This part is the back and both long sides of a 30 A plug-in switch unit for overhead busway, indoors, IP20. Datum: centre of the back's outer face, x lengthwise, z inward.

- End walls close it at x ±140. The cover lands on its rims at z 143.5, its lips 237 apart inside.
- Through the back pass three shrouds, 23 x 25, at x 50, y 0 and ±50; guide studs with 5.5 collars at x 47 and 69, y ±82; an earth finger, 24 wide and cranked over 6, at x 37.5, y -97.5; and a 2 mm lever at y 96.75, sweeping x 30 to 87.
- The wall at y -117 takes conduits 1/2 to 1 1/2 at z 36, an M5 earth screw at x 37.5, z 13, and M4 screws at x 111 and 123, z 99. A bought snap-in plug, trade size 3/4, shuts the 3/4 entry until it is used.
- The opposite wall admits a 4 mm screwdriver at x -8.25, z 119.

A 350 N pull leaves through both ends. The unit may weigh 8 kg. 3,000 a year, no large press tools.

The back and sides are one U of DC01 steel, laser cut and folded twice, so no seam runs lengthwise and no press tool is needed. It is 280 long, 234 wide and 143.5 high, which leaves 1.5 mm inside each cover lip.

The sheet is 1.5 mm. Strength does not set this: 175 N at each end over two side sections is 175 / (2 x 143.5 x 1.5) = 0.4 MPa. Mass does: the part weighs about 1.7 kg, and 2 mm sheet would add over 0.5 kg to a unit lifted overhead.

The shroud openings are 24 x 26, 0.5 mm clear all round. The finger's slot is 10 mm wide, so its crank passes from inside. The lever's slot is 4 mm wide and runs from x 24 to 89.

Five conduit sizes share two centres. Their rings are slit 0.15 mm wide, so powder coat closes all but the 1.1 mm pierce holes. Three ties hold each ring, 1.2 mm wide on the smallest and 3.5 mm on the largest, so a small disc breaks out first. The 28.2 mm entry, for size 3/4, is cut open. Without its plug it would let a finger in, which IP20 forbids.

The M5 earth screw clamps the earth finger to the wall's inner face, and powder coat there would insulate the box from earth. So heat-proof tape masks the inner face before coating, from x 23 to 52 and from the fold up to z 22, and comes off after it. That reaches 2 mm or more past the finger, which is 24 mm wide and ends at z 20; on a smaller patch it would stand on the coat round it, clear of the steel.

The model, in CadQuery:

```python
"""Wrapper."""

from math import degrees
import cadquery as cq

SKIN, PLATE = 1.5, 2  # enclosure sheet; mechanism sheet
M4_CLEAR = 4.5
M5_CLEAR = 5.5
BOX_L = 280
BOX_W = 234
BACK, TOP = 25, 170
RIM = TOP - SKIN
PLUG_X, PLUG_HOLE = -105.5, 28.2
KNOCKOUTS = {PLUG_X: [(43.7, 3.5)], -54.5: [(50, 3.5), (34.9, 2.5), (22.2, 1.2)]}  # each ring, and the width of its ties
KNOCKOUT_Z, SLIT, PIERCE = 61, 0.15, 1.1
PITCH = 50
STAB_X = 50
SHROUD = (23, 25)
GUIDE_Y, GUIDE_PITCH, GUIDE_KEY = 82, 22, 8  # the guides stand off the stabs' line, so the unit enters one way round only
EARTH_X, EARTH_Z, FINGER_Y, FINGER_W = 37.5, 38, -100, 24
SHIELD_XS, SHIELD_Z = (111, 123), 124
FRAME_Y = 98
GAP = 0.25
LAYER_1 = GAP
TAIL_SLOT = (24, 89)  # in the box's back, for the lever's tail
CATCH_AT = (-9.5, 78, 146)


def knockout_slits(d, tie):
    """Each runs from its pierce hole one kerf wide, so that the powder coat shuts it."""
    ties = cq.Workplane("XZ").polarArray(d / 2, 90, 360, 3).rect(4, tie).extrude(-SKIN)
    pierces = (
        cq.Workplane("XZ")
        .polarArray((d - SLIT) / 2, 90 + degrees((tie + PIERCE - SLIT) / d), 360, 3)
        .circle(PIERCE / 2)
        .extrude(-SKIN)
    )
    return (
        cq.Workplane("XZ")
        .circle(d / 2)
        .circle(d / 2 - SLIT)
        .extrude(-SKIN)
        .cut(ties)
        .union(pierces)
    )


inside = (
    cq.Workplane("XY", origin=(0, 0, SKIN))
    .box(BOX_L, BOX_W - 2 * SKIN, RIM - BACK, centered=(True, True, False))
    .edges("|X and <Z")
    .fillet(SKIN)
)
p = (
    cq.Workplane("XY")
    .box(BOX_L, BOX_W, RIM - BACK, centered=(True, True, False))
    .edges("|X and <Z")
    .fillet(2 * SKIN)
    .cut(inside)
)

# openings for stabs, guide studs, earth finger and the lever's tail
openings = (
    cq.Workplane("XY")
    .pushPoints([(STAB_X, i * PITCH) for i in (-1, 0, 1)])
    .rect(SHROUD[0] + 1, SHROUD[1] + 1)
    .pushPoints([(STAB_X + GUIDE_KEY + i * GUIDE_PITCH / 2, j * GUIDE_Y) for i in (-1, 1) for j in (-1, 1)])
    .circle(3.5)
    .pushPoints([(EARTH_X, FINGER_Y + 1.5)])
    .rect(FINGER_W + 2, 10)
    .pushPoints([(sum(TAIL_SLOT) / 2, FRAME_Y - LAYER_1 - PLATE / 2)])
    .rect(TAIL_SLOT[1] - TAIL_SLOT[0], 4)
    .extrude(SKIN)
)
p = p.cut(openings)

# a screwdriver through this hole pushes the cover catch back
catch_hole = (
    cq.Workplane("XZ", origin=(0, BOX_W / 2, 0))
    .pushPoints([(CATCH_AT[0] + LAYER_1 + PLATE / 2, CATCH_AT[2] - BACK - 2)])
    .circle(2.5)
    .extrude(SKIN)
)
p = p.cut(catch_hole)

# the earth finger needs bare steel round the M5 hole: mask the inner face before coating, x 23 to 52, from the fold up to z 22
wall_holes = (
    cq.Workplane("XZ", origin=(0, -BOX_W / 2, 0))
    .pushPoints([(EARTH_X, EARTH_Z - BACK)])
    .circle(M5_CLEAR / 2)
    .pushPoints([(x, SHIELD_Z - BACK) for x in SHIELD_XS])
    .circle(M4_CLEAR / 2)
    .pushPoints([(PLUG_X, KNOCKOUT_Z - BACK)])
    .circle(PLUG_HOLE / 2)
    .extrude(-SKIN)
)
p = p.cut(wall_holes)
for x, rings in KNOCKOUTS.items():
    for i, ring in enumerate(rings):
        p = p.cut(
            knockout_slits(*ring)
            .rotate((0, 0, 0), (0, -1, 0), 60 * i)
            .translate((x, -BOX_W / 2, KNOCKOUT_Z - BACK))
        )

result = p
```
